When our cart leaves the rails it rolls on wheels that swing down on a common cross shaft. Design the arm that joins the shaft's front end to its wheel.

The shaft ends in a 19 mm square, 23 mm long, with an M8 thread in its end face. The square's corners are rounded, which leaves flats 16.2 mm wide. Behind the square the shaft is 25 mm round, and a screw with a 30 mm washer, 3 mm thick, draws the arm onto that shoulder. The wheel's stub axle has a 20 mm spigot, 8 mm long, and will be fixed to the arm for good. Its centre lies 306 mm from the shaft's, on a line turned 11 degrees from one of the square's flats. The wheel's mid-plane is 59.5 mm outside the arm's outer face.

In use the arm points steeply down, 73 degrees below level. The wheel carries 1,650 N, and twice that in a bump. The shaft then has to hold 180 N m, or 430 N m in the bump. Expect rain and road salt. Twelve a year.

The square decides the thickness. At 180 N m its flats press with 3 × 180,000 / (16.2² × 23) = 89 MPa, and with about 214 MPa in the bump. So the arm is 25 mm thick and uses the whole length of the square. S355 takes that pressure and also welds well to the stub.

The wheel's overhang also tilts the arm on the square, with 119 N m, or 238 N m in the bump. The flats alone would then press with a further 6 × 238,000 / (16.2 × 23²) = 167 MPa. That makes 381 MPa at one corner, and S355 of this thickness yields at 345 MPa. So the M8 screw, of class 8.8, must be kept tight: at 25 N m it pulls with some 16 kN, which about 10 mm from the axis takes 160 N m of the tilt. The rest adds 55 MPa, and the corner sees about 269 MPa.

The 3 mm washer can't pass on that pull. The screw's head presses on it some 4 mm inside the edge of the square hole, and its ring is 10.8 mm wide, so in mild steel it dishes at about 2π × (235 × 3² / 4) × 10.8 / 4 = 9,000 N. It must be 6 mm thick, which bears four times as much; an M8 × 20 screw then still reaches 12 mm into the shaft.

At this thickness bending is mild. The wheel stands 72 mm outside the arm's mid-plane, which gives 1,650 × 0.072 = 119 N m. Across the square hole, where some 47 mm of the 70 mm width is left, that is about 24 MPa; the shaft's 180 N m adds 9 MPa.

The outline is a plain bar, 376 × 70 mm with 6 mm corners, laser-cut together with the round hole and a 15 mm start hole for the square. Through 25 mm a laser's cut can taper by 0.2 mm or more, which is all the play that the square has, so the square hole is wire-eroded afterwards. It is 19.2 mm and turned 11 degrees to the bar's long edge, so the angle comes from the cut and needs no jig. The 20.4 mm round hole centres the stub's spigot for welding. Zinc plating follows.

The part in FreeCAD (millimetres):

```python
"""Road arm, as it lies with the wheels up.

The shaft's axis is the z axis, which runs outward from the arm's inner face; the stub goes on the outer face, at z = 25.
"""

import FreeCAD as App
import Part
from FreeCAD import Vector

ROAD_ARM = 306
ROAD_ANGLE = 11
ROAD_SQUARE = 19
ARM_HUB_T = 25


def rounded_bar(length, width, radius, corner):
    """A bar as thick as the arm, with its upright edges rounded."""
    bar = Part.makeBox(length, width, ARM_HUB_T, corner)
    upright = [e for e in bar.Edges if e.BoundBox.ZLength > ARM_HUB_T / 2]
    return bar.makeFillet(radius, upright)


def shaft_hole():
    """Fits the road shaft's square."""
    side = ROAD_SQUARE + 0.2
    return rounded_bar(side, side, 1.5, Vector(-side / 2, -side / 2, 0))


# The arm is drawn along x, then turned about the shaft
arm = rounded_bar(ROAD_ARM + 70, 70, 6, Vector(-35, -35, 0))
arm = arm.cut(Part.makeCylinder(20.4 / 2, ARM_HUB_T, Vector(ROAD_ARM, 0, 0)))
arm = arm.rotated(Vector(0, 0, 0), Vector(0, 0, 1), ROAD_ANGLE)
arm = arm.cut(shaft_hole())

result = arm
Part.show(result)
```
